Each end or tap of a transformer's coil is brought to a solder terminal on the bobbin, where it meets stranded connecting wires of 0.75 mm² that carry up to 3.2 A. The terminal stands in a 1.1 x 3.3 mm slot through a 3 mm thick phenolic rail; below the rail is a notch 5.2 mm wide along the rail and 2.4 mm deep, and the winding lies lower still, to one side. Its neighbours stand 10 mm away along the rail at a difference of 15 V, the 0.95 mm coil wire comes up against its flat side 3 to 5.5 mm above the rail, and 24,000 are needed a year.

At 24,000 a year a small flat terminal belongs in a progressive die. I use 0.91 mm brass strip, tinned so that it solders quickly before the rail gets hot.

The blade is 6 mm wide and 10 mm high, which leaves 4 mm of air to the next tag. A 3.2 mm eye, 7 mm above the rail, lets stranded wires be hooked through before soldering. Beside the eye there is (6 - 3.2) x 0.91 = 2.5 mm² of brass, or 1.3 A/mm² at 3.2 A. The coil wire has the plain blade below the eye to itself. The top corners are cut off by 1.5 mm.

A 3 mm tail passes the slot, and the wider blade rests on the rail as a shoulder. The tail's end is then spread to a head 4.5 mm wide and 1.2 mm high. That is wider than the slot, yet lies wholly inside the notch, clear of the winding.

The part in build123d (millimetres):

```python
"""Tap tag. Its tail passes the bobbin's rail and is spread under it."""

from build123d import *

UP = (Align.CENTER, Align.CENTER, Align.MIN)
DOWN = (Align.CENTER, Align.CENTER, Align.MAX)
TAP_TAG_T = 0.91
TAP_TAG_W = 6
TAP_TAG_H = 10
TAP_EYE = 3.2
TAP_TAIL = 3
TAP_HEAD = (4.5, 1.2)
TAP_GRIP = 3
TAP_STOCK = TAP_HEAD[0] * TAP_HEAD[1] / TAP_TAIL
EYE_INSET = 3
staked = True

with BuildPart() as tag:
    with BuildSketch() as outline:
        Rectangle(TAP_TAG_W, TAP_TAG_H, align=UP[1:])
        Rectangle(TAP_TAIL, TAP_GRIP, align=DOWN[1:])
        with Locations((0, -TAP_GRIP)):
            Rectangle(*(TAP_HEAD if staked else (TAP_TAIL, TAP_STOCK)), align=DOWN[1:])
        chamfer(outline.vertices().group_by(Axis.Y)[-1], TAP_TAG_W / 4)
        with Locations((0, TAP_TAG_H - EYE_INSET)):
            Circle(TAP_EYE / 2, mode=Mode.SUBTRACT)
    extrude(amount=TAP_TAG_T / 2, both=True)

result = tag.part
```
